Behind the rear axle of a power wheelchair, two small rollers stop the chair from tipping over backward. This part holds one of them out from the frame.

Requirements, from the roller's axis:
- The roller is 50 mm across and about 20 mm wide. It turns on a 10 mm shoulder screw with an M8 thread, on the outer side of the part.
- The frame's side plate is 5 mm steel. Its upright rear edge is 132 mm ahead, and at least 35 mm of flat outer face is free ahead of that edge.
- The body's rear face is 118 mm ahead. The part leaves it through a slot from 8 mm below the axis to 26 mm above it. The slot leaves 9 mm beside the plate's outer face.
- It must bear an upward shock of 3 kN on this roller alone without bending for good.

It works close to wet ground. Annual need: 40.

At the plate's edge the shock gives 3 kN × 132 mm = 396 N m. The slot allows 34 mm of height and 9 mm of thickness, so I use nearly all of it: 32 × 8 mm. That gives 396,000 / 1,365 mm³ = 290 MPa. S355 bears this; mild steel at 235 would not.

The bracket is a flat laser-cut plate. It laps the side plate by 34 mm and is welded all round, which spreads the moment over a long seam instead of a few bolts.

Behind the slot the moment falls, so the plate tapers to 17 mm at its end. The outer corners have 8 mm radii.

The hole is tapped M8 through the full 8 mm, so the shoulder screw seats square on the face. The roller's middle lies about 14 mm off the plate's own middle. That twist adds about 70 MPa of shear at the root and 140 MPa near the roller, where the bending is small. This is acceptable for a rare shock.

CAD program (build123d, mm):

```python
"""Tip bracket."""

import math
from functools import cache
from build123d import *

TIP_AXLE = (210, 99)
TIP_T = 8
TIP_ROOT = (92, 124)
TIP_LAP = 34
PLATE_END = 78
COLUMN_END = 92
CUT = Mode.SUBTRACT
CENTRE = [(0, 0)]


def outline(*corners):
    """A polygon; a corner with a third number is rounded to that radius."""
    points, runs = [Vector(c[:2]) for c in corners], []
    for k, (corner, point) in enumerate(zip(corners, points)):
        if len(corner) == 2:
            runs.append([point])
            continue
        back, on = (points[k - 1] - point).normalized(), (points[(k + 1) % len(points)] - point).normalized()
        half, r = math.acos(back.dot(on)) / 2, corner[2]
        runs.append([point + back * (r / math.tan(half)), point + (back + on).normalized() * (r / math.sin(half) - r), point + on * (r / math.tan(half))])
    with BuildSketch() as sketch:
        with BuildLine():
            for k, run in enumerate(runs):
                if (run[0] - runs[k - 1][-1]).length > 1e-6:
                    assert (run[0] - runs[k - 1][-1]).dot(points[k] - points[k - 1]) > 0, f"no room for the radius at {corners[k]}"
                    Line(runs[k - 1][-1], run[0])
                if len(run) == 3:
                    ThreePointArc(*run)
        make_face()
    return sketch.sketch


def prism(sketch, z0, z1, plane=Plane.XY, mode=Mode.ADD):
    extrude(plane.offset(z0) * sketch, amount=z1 - z0, dir=plane.z_dir, mode=mode)


def rods(d, z0, z1, at=CENTRE, plane=Plane.XY, mode=Mode.ADD):
    with BuildSketch() as sketch:
        with Locations(*at):
            Circle(d / 2)
    prism(sketch.sketch, z0, z1, plane, mode)


def holes(d, z0, z1, at=CENTRE, plane=Plane.XY):
    rods(d, z0, z1, at, plane, CUT)


@cache
def make_tip_bracket():
    """Laps the side plate and is welded all round it. 3 kN on the one roller give 290 MPa.

    x runs rearward and y up, from the floor under the rear axle; the roller's axis is at TIP_AXLE.
    """
    (x, z), (low, high) = TIP_AXLE, TIP_ROOT
    with BuildPart() as bracket:
        prism(outline((PLATE_END - TIP_LAP, low, 4), (COLUMN_END + 2, low), (x + 9, z - 9, 8), (x + 9, z + 8, 8), (COLUMN_END + 2, high), (PLATE_END - TIP_LAP, high, 4)), 0, TIP_T)
        holes(8, 0, TIP_T, [TIP_AXLE])
    return bracket.part


result = make_tip_bracket()
```
